This is the body of a robot wrist joint; it holds bearing, gear and motor in line. We need 600 a year.

Datum: the link's seat face, z toward the output.
- Link: bore 63, eight M3 threads on a 68 circle from 22.5°, and a hole for a 3 mm locating pin at 90°. Everything behind the seat enters through that bore. Room outside it: 74.5 across.
- Crossed roller bearing, 55 outside, 10 wide, from z = 2. Its cap lands on a shim at z = 10.5, and has two more M3 holes at 0° and 180°.
- Circular spline, 60 across, front face at z = -22.4, eight M3 screws from behind on a 54 circle from 22.5°. A 43 mm flexspline turns ahead of it.
- Motor stator, 60 across, core from z = -39.9 to -49.9.
- End shield, 60 across, its flange at z = -61.4, with radial M3 threads at z = -57.2, at 30°, 150° and 270°.

Peak torque is 55 N m, tilting moment about 35 N m. Indoors, oil and grease inside.

Bearing, gear and motor must share one axis, so I turn the housing from 6061-T6 with all its seats on that axis.

The flange is 73.5 across and 10.5 thick. The link screws pass right through it, and two short M3 threads keep the cap on while the joint is off its link. A reamed hole takes the locating pin.

Between bearing and gear the bore narrows to 46, which clears the flexspline and leaves an 8.5 mm wall. This part carries the load: 55 N m on the 54 circle is about 255 N for each of the eight spline screws, in threads 8 deep.

Behind the gear, a 60 motor inside a 63 bore leaves only 1.5 mm of wall. That is enough, because it carries the motor's own reaction, under 1 N m, and not the output torque. The three shield screws are countersunk through this wall, so no head catches in the link's bore.

The model, in build123d:

```python
"""Joint housing 17."""

import math
from collections import namedtuple
from types import SimpleNamespace
from build123d import *

SLIP = 0.04
EDGE = 0.3
PITCH = {2: 0.4, 3: 0.5, 4: 0.7, 5: 0.8, 6: 1.0, 8: 1.25, 10: 1.5}
CLEAR = {2: 2.4, 3: 3.4, 4: 4.5, 5: 5.5, 6: 6.6, 8: 9, 10: 11}
SUNK_HEAD = {3: (6.72, 2), 4: (8.96, 2.5), 6: (13.44, 4)}  # ISO 10642: across, key
HEAD_ROOM = {3: 6.2, 4: 8, 5: 9.5, 6: 13}
POINT = 0.3  # a drill's point, as a share of its diameter
BEARING_FLOOR = 2
CAP_HEIGHT = 5
CUP_FACE = -1
RING_RECESS, CLAMP_GAP = 2.5, 0.02  # the hub is faced to suit its measured bearing, for this gap: the torque ring nips the inner ring, and then seats on the hub
CAP_SHIM = 0.5  # picked 0.03 to 0.05 under the measured gap: the bearing cap nips the outer ring, and then seats on it; its screws take 1.6 N m
GAUGE_RECESS = 0.5
BRAKE_HEIGHT = 13
BRAKE_EAR = 2
BRAKE_HUB = 5
STANDOFF = 20
ENCODER = 2.5
SHAFT_FLAT = 0.5
TUBE_SEAL = 3
SHIELD_FLANGE = 1
SHIELD_SCREW_Z = 5.2
SCREW_SUNK = 0.25
Pin = namedtuple("Pin", "d shank head")
JOINT_PIN = Pin(3, 4.5, 3.5)
BALL_6701 = SimpleNamespace(ball=6701, journal=12, ball_d=18, ball_width=4, ball_inner=13.9)


def joint(**sizes):
    """A joint's sizes and the heights that follow from them; z = 0 is its seat on the link."""
    j = SimpleNamespace(**sizes)
    j.bearing_top = BEARING_FLOOR + j.bearing_width
    j.housing_top, j.hub_top = j.bearing_top - 1 - CAP_SHIM, j.bearing_top + RING_RECESS - CLAMP_GAP
    j.neck = j.bearing_bore + 8  # the seal runs here
    j.seal_d = j.neck + 7
    j.ring_top = j.bearing_top + CAP_HEIGHT + 1 + j.ring_flange
    j.gauge_face = j.ring_top - GAUGE_RECESS  # the next link stays clear of the spokes
    j.opening = j.neck + 4.4
    j.gear_top = CUP_FACE - j.cup_length
    j.plate_top, j.generator_top = j.gear_top - j.gear_width, j.gear_top + 3 + TUBE_SEAL
    j.ball_top = j.plate_top - 3
    j.motor = min(j.plate_top - j.plate - j.gear_m - 0.5 - j.motor_length / 2, j.ball_top - j.ball_width - 3 - j.stack / 2)
    j.shield_top = j.motor - j.motor_length / 2 - 1
    j.rear = j.shield_top - j.ball_width - 2
    j.shaft_end, j.ring_face = j.rear - BRAKE_HUB - 5.5, j.rear - BRAKE_HEIGHT - 0.8 - ENCODER
    j.tube_top, j.tube_end, j.tube_d = j.bearing_top + 0.5, j.ring_face - 0.6 - ENCODER, j.tube_ball.journal
    j.tube_bore, j.bush_d, j.encoder_seat = j.tube_d - 2 * j.tube_wall, j.hub_circle - 8, max(j.journal - 1, j.tube_ball.ball_d) + 4
    j.flat = (j.journal - 1) / 2 - SHAFT_FLAT  # on both ends of the rotor shaft
    j.board = j.rear - BRAKE_EAR - STANDOFF
    return j


SMALL = joint(
    size=17, ratio=100, rated=25, peak=55, gear_torque=31, gear_lasting=51, gear_d=60, gear_width=6.5, gear_circle=54, gear_count=8, gear_m=3, gear_screw=16, pitch_d=43.2, cup_length=21.4,
    boss=29, boss_bore=12.5, boss_height=4.5, boss_circle=21, boss_count=6, boss_m=5, boss_screw=12, gear_grams=(68, 30, 56),
    stack=10, motor_length=19, gap_d=43, rotor_bore=33, rim=1.8, motor_torque=0.5, motor_grams=(68, 70, 54), plate=3,
    bearing_bore=30, bearing_d=55, bearing_width=10, bearing_pitch=42, bearing_load=8.36, bearing_grams=(72, 48),
    ball=6803, journal=17, ball_d=26, ball_width=5, ball_inner=19.9, shaft_bore=13, tube_ball=BALL_6701, tube_wall=0.5,
    housing_d=63, flange_d=73.5, flange_circle=68, flange_count=8, cap_screw=25, hub_circle=24, hub_count=6, hub_m=4, hub_pin=JOINT_PIN,
    ring_d=60, ring_bore=14, ring_flange=5, ring_circle=53, ring_m=3, ring_screw=10, spoke=1.2,
    brake_d=56, brake_torque=0.5, brake_grams=(105, 12), board_d=60, board_hole=12, board_circle=53, lead_circle=51, socket=21, encoder_d=(42, 26))
FAR = 2000
Holes = namedtuple("Holes", "places d depth blind tap thread counter sink ream", defaults=(False, 0, 0, None, 0, False))
Turned = namedtuple("Turned", "outside inside")
FLIP = Rot(180, 0, 0)


def circle(d, count, z=0, start=0, turn=Pos()):
    """Places on a bolt circle. A hole runs down a place's z, and a screw's head stands up along it."""
    return [Rot(0, 0, start + 360 * k / count) * Pos(d / 2, 0, z) * turn for k in range(count)]


def radial(d, count, z, start=0):
    return circle(d, count, z, start, Rot(0, 90, 0))


def tapped(places, m, thread, through=False):
    return Holes(places, round(m - PITCH[m], 1), thread if through else thread + 2.5 * PITCH[m], not through, m, thread)


def clearance(places, m, depth, head=0):
    return Holes(places, CLEAR[m], depth, counter=(HEAD_ROOM[m], head) if head else None)


def pin_seat(places, pin, depth):
    """The hole that a diamond pin is pressed into."""
    return Holes(places, pin.d, depth, ream=True)


def drill(*sets):
    """Cuts sets of holes out of the piece that is being built."""
    for h in sets:
        mouth = h.tap or h.d
        side = [(h.sink, 0), (mouth, (mouth - h.sink) / 2)] if h.sink else [(mouth, 0)]
        if h.counter:
            side = [(h.counter[0], 0), (h.counter[0], -h.counter[1]), (h.d, -h.counter[1])]
        if h.tap:
            side += [(h.tap, -h.thread), *[(h.d, -h.thread)] * h.blind]
        side += [(h.d, -h.depth)] * (side[-1][1] > -h.depth) + [(0, -h.depth - POINT * h.d * h.blind)]
        tool = spun([(0, 0), *side])
        add([place * tool for place in h.places], mode=Mode.SUBTRACT)


def steps(top, *rungs, inside=False):
    """One side of a turned piece, from the top down: each diameter and the height at which it ends. Edges are broken."""
    points, way = [], 1 if inside else -1
    for k, (d, to) in enumerate(rungs):
        above, below = (way * (rungs[i][0] - d) / 2 if 0 <= i < len(rungs) else EDGE for i in (k - 1, k + 1))
        above, below = (min(max(step, 0), EDGE) for step in (above, below))
        points += [(d + 2 * way * above, top)] * (above > 0) + [(d, top - above), (d, to + below)] + [(d + 2 * way * below, to)] * (below > 0)
        top = to
    return [p for p, q in zip(points, [(FAR, FAR), *points]) if math.dist(p, q) > 1e-6]


def stepped(top, outside, inside):
    return Turned(steps(top, *outside), steps(top, *inside, inside=True))


def section(piece):
    """Half the section of a turned piece. A point is a diameter and a height; a third number is the radius of the arc that leads to it."""
    with BuildSketch(Plane.XZ) as half:
        with BuildLine():
            for side in piece:
                for a, b in zip(side, side[1:]):
                    if len(b) > 2:
                        RadiusArc((a[0] / 2, a[1]), (b[0] / 2, b[1]), b[2])
                    else:
                        Line((a[0] / 2, a[1]), (b[0] / 2, b[1]))
            for end in (0, -1):
                Line(*((side[end][0] / 2, side[end][1]) for side in piece))
        make_face()
    return half.sketch


def spun(points):
    return Solid.revolve(Face(Wire.make_polygon([(d / 2, 0, z) for d, z in points])), 360, Axis.Z)


def cap_places(j, z):
    return circle(j.flange_circle, j.flange_count, z, 180 / j.flange_count)


def keeper_places(j, z):
    """Two short screws keep the bearing cap on while the joint is off its link."""
    return circle(j.flange_circle, 2, z)


def gear_places(j, z):
    return circle(j.gear_circle, j.gear_count, z, 180 / j.gear_count, FLIP)


def seat_pin(j, z, turn=Pos()):
    return circle(j.flange_circle, 1, z, 90, turn)


def shield_places(j, d):
    return radial(d, 3, j.rear + SHIELD_SCREW_Z, 30)


def joint_housing_shape(j):
    cup_room, hub_room = math.ceil(j.pitch_d + 2), math.ceil(j.bearing_pitch + 3)
    end = j.rear + SHIELD_FLANGE
    return stepped(j.housing_top, ((j.flange_d, 0), (j.housing_d - SLIP, end)),
                   ((j.bearing_d, BEARING_FLOOR), *[(hub_room, -4)] * (hub_room > cup_room), (cup_room, j.gear_top), (j.gear_d, end)))


def joint_housing_holes(j):
    top = j.housing_top
    return (clearance(cap_places(j, top), 3, top), tapped(keeper_places(j, top), 3, 7), pin_seat(seat_pin(j, top), JOINT_PIN, top), tapped(gear_places(j, j.gear_top), j.gear_m, 8),
            Holes(shield_places(j, j.housing_d), CLEAR[3], (j.housing_d - j.gear_d) / 2 + 0.5, sink=SUNK_HEAD[3][0] + 2 * SCREW_SUNK))


j = SMALL

with BuildPart() as housing:
    revolve(section(joint_housing_shape(j)), Axis.Z)
    drill(*joint_housing_holes(j))

result = housing.part
```
